Panels with an 18.1 mm hole drop over this fixed pin and may lean on it with 450 N, 3 mm above their seat. Inside it works a hook 6.7 mm thick, which rises to 14.3 mm above the seat and swings out at the top side. Depths below the seat: a collar of 18.3 mm bore surrounds the pin down to 11 mm and widens to 32; its end presses down at 20 mm; a housing of 36 mm bore has a shoulder at 27 mm, open inside 32. The tube that carries the hook, 24.94 mm across, comes up from below to 18 mm; its stop gives by up to 1 mm more, which lifts the hook as well. A 3 mm dowel at 24.5 mm, entering from the left (seen from the tip, top side up) to 14.3 mm off the axis, sets the angle, and a dirt outlet lies at that depth underneath. Spatter and wear are constant; 300 a year plus spares.

The shank is 17.96 mm, which leaves 0.14 mm in the panel's hole. It stands 31 mm above the seat, with a 6.5 mm nose radius and a 9 degree taper that guide the panel on; the last 9 mm are full size.

A 7 mm slot goes right through, so the hook can use the pin's whole height for a deep neck. That leaves two cheeks. If one carried the lean alone, it would see 450 × 15 / 42 = 160 MPa.

Below, a 31 mm foot inside the collar leads to a 35.97 mm flange, 7 mm thick, which fills the 20 to 27 mm depth between collar and shoulder. A 26.5 mm bore, 11 mm deep, takes the tube's end. Two notches in the flange serve the dowel and the dirt outlet.

16MnCr5 gets a hard skin where panel and hook rub and keeps a tough core. The pin is turned, slotted from both sides and hardened; shank and flange are ground in one holding, since their concentricity places the panel.

CAD program (CadQuery, mm):

```python
"""Locating pin, built from its tip at z = 0 downward, so the seat is at z = 31; the hook swings out toward +y and the dowel enters from +x."""

import math
import cadquery as cq

SLIP = 0.05  # on a hole that slips over a dowel
EDGE = 0.5  # chamfers
STEP_EDGE = 0.3
PIN_OUT = 31
COLLAR_L = 10

COLLAR_THREAD_L = 10
PIN_D, PIN_TIP_R, PIN_TAPER = 18, 6.5, 9
SLOT_W, SLOT_FROM = 7, 13
PIN_PLAY, PIN_FLANGE_D, PIN_FLANGE_T, PIN_FLANGE_PLAY = 0.04, 36, 7, 0.03
FOOT_D, FOOT_L, FOOT_BORE, FOOT_DEPTH = 31, 8, 26.5, 11
PIN_FLANGE_Z = PIN_OUT + COLLAR_L + COLLAR_THREAD_L
PIN_L = PIN_FLANGE_Z + PIN_FLANGE_T
SLOT_TO = PIN_L - FOOT_DEPTH + SLOT_W / 2  # the slot goes right through the pin, which leaves the hook a deep neck
CLOCK_ANGLE, OUTLET_ANGLE, FLANGE_NOTCH_DEPTH = 0, 270, 4.5  # two notches in the flange: one takes a dowel, the other lets dirt out
PIN_TANGENT = (2 * PIN_TIP_R * math.cos(math.radians(PIN_TAPER)), PIN_TIP_R * (1 - math.sin(math.radians(PIN_TAPER))))
PIN_FULL = PIN_TANGENT[1] + (PIN_D - PIN_PLAY - PIN_TANGENT[0]) / 2 / math.tan(math.radians(PIN_TAPER))
DOWEL_D = 3

pin_r = (PIN_D - PIN_PLAY) / 2
foot_r = FOOT_D / 2
foot_z = PIN_FLANGE_Z - FOOT_L
flange_r = (PIN_FLANGE_D - PIN_FLANGE_PLAY) / 2
bore_r = FOOT_BORE / 2
tip_middle = math.radians((90 + PIN_TAPER) / 2)

# Turned body: round tip, taper, shank, foot, flange and the bore in the foot
pin = (
    cq.Workplane("XZ")
    .moveTo(0, 0)
    .threePointArc(
        (PIN_TIP_R * math.cos(tip_middle), PIN_TIP_R * (1 - math.sin(tip_middle))),
        (PIN_TANGENT[0] / 2, PIN_TANGENT[1]),
    )
    .lineTo(pin_r, PIN_FULL)
    .lineTo(pin_r, foot_z)
    .lineTo(foot_r - STEP_EDGE, foot_z)
    .lineTo(foot_r, foot_z + STEP_EDGE)
    .lineTo(foot_r, PIN_FLANGE_Z)
    .lineTo(flange_r - STEP_EDGE, PIN_FLANGE_Z)
    .lineTo(flange_r, PIN_FLANGE_Z + STEP_EDGE)
    .lineTo(flange_r, PIN_L - EDGE)
    .lineTo(flange_r - EDGE, PIN_L)
    .lineTo(bore_r + EDGE, PIN_L)
    .lineTo(bore_r, PIN_L - EDGE)
    .lineTo(bore_r, PIN_L - FOOT_DEPTH)
    .lineTo(0, PIN_L - FOOT_DEPTH)
    .close()
    .revolve(360, (0, 0), (0, 1))
)

# Slot for the hook
slot = (
    cq.Workplane("XZ")
    .center(0, (SLOT_FROM + SLOT_TO) / 2)
    .slot2D(SLOT_TO - SLOT_FROM, SLOT_W, 90)
    .extrude(FOOT_D, both=True)
)
pin = pin.cut(slot)

# Notches in the flange
notch = (
    cq.Workplane("XY", origin=(0, 0, PIN_L - FLANGE_NOTCH_DEPTH))
    .box(PIN_FLANGE_D, DOWEL_D + SLIP, FLANGE_NOTCH_DEPTH, centered=(False, True, False))
)
for angle in (CLOCK_ANGLE, OUTLET_ANGLE):
    pin = pin.cut(notch.rotate((0, 0, 0), (0, 0, 1), angle))

result = pin
```
